A hydraulic ram that pushes sewer pipes leans with up to 1,272 kN on this upright pin, which ties the ram's eye to the back of the frame. The eye is 100 mm wide with a 100 mm bore and sits between two horizontal plates, each 40 mm thick, bored 100 mm and 102 mm apart; the upper one has two M10 threads, 63 mm before and behind the bore's centre along the ram; the plates are bored singly before welding, so their holes may be slightly out of line. The pin must not turn or climb out, must be removable from above in a wet shaft where a rib crosses 224 mm over the upper plate, and is needed 24 times a year, two for each frame.

Shear is mild: 1,272 kN over two sections of 7,815 mm² gives 81 MPa. Bending decides. Each plate's 636 kN acts at a lever of 20 + 1 + 25 = 46 mm, which makes 29.3 kNm and 300 MPa. S355 bar of this thickness would be at its yield point, so the pin is turned from 42CrMo4.

The shank is 99.75 mm, a quarter millimetre under the bores, to pass two plates that don't quite line up. It is 186 mm long for a 182 mm stack, so the 3 mm lead-in chamfer ends below the lower plate and the full diameter carries.

A 150 mm head, 12 mm thick, stops it from falling through. Two M10 screws at 63 mm radius keep it from turning or rising. To come out, it lifts 186 mm, and its head then still has 26 mm under the rib. The head lies flat on the plate, though, and with only its two plain 11 mm holes a pin that has rusted into its bores couldn't be drawn from above. So the head also has two M12 threads right through it, at 63 mm radius too but square to the M10 holes, and packed with grease against the wet. Once the M10 screws are out, two M12 screws 50 mm long, driven in there, press on the plate and jack the pin up by 50 - 12 = 38 mm, so that hands can grip the head.

The model, in CadQuery:

```python
"""Anchor pin."""

import math
import cadquery as cq

CLEAR = {3: 3.4, 4: 4.5, 5: 5.5, 6: 6.6, 8: 9, 10: 11, 12: 13.5, 16: 17.5, 20: 22, 24: 25}
CENTRE_HOLE = 4
JIG_PLAY = 0.25  # of a pin in two lugs that are bored singly and welded on a mandrel
RAM_PIN = 100
RAM_PIN_HEAD, RAM_PIN_HEAD_T, RAM_PIN_SCREW = 150, 12, 63
ANCHOR_T = 40
ANCHOR_GAP = 102


def tan(angle):
    return math.tan(math.radians(angle))


def half_section(*points):
    """The (radius, z) outline of a round piece."""
    return cq.Workplane("XZ").polyline(points).close()


def centre_hole(z, inward):
    """Two corners of a turned section."""
    return (0, z + inward * CENTRE_HOLE), (CENTRE_HOLE * tan(30), z)


length = ANCHOR_GAP + 2 * ANCHOR_T + 4

r = (RAM_PIN - JIG_PLAY) / 2
pin = (
    half_section(
        *centre_hole(-length, 1),
        (r - 3, -length),
        (r, 3 - length),
        (r, 0),
        (RAM_PIN_HEAD / 2, 0),
        (RAM_PIN_HEAD / 2, RAM_PIN_HEAD_T),
        (0, RAM_PIN_HEAD_T),
    )
    .revolve(360, (0, 0), (0, 1))
    .faces(">Z").workplane(origin=(0, 0, 0))
    .pushPoints([(RAM_PIN_SCREW, 0), (-RAM_PIN_SCREW, 0)])
    .hole(CLEAR[10], RAM_PIN_HEAD_T)
    .faces(">Z").workplane(origin=(0, 0, 0))
    .pushPoints([(0, RAM_PIN_SCREW), (0, -RAM_PIN_SCREW)])
    .hole(12, RAM_PIN_HEAD_T)  # M12 threads, for screws that jack a rusted pin up
)

result = pin
```
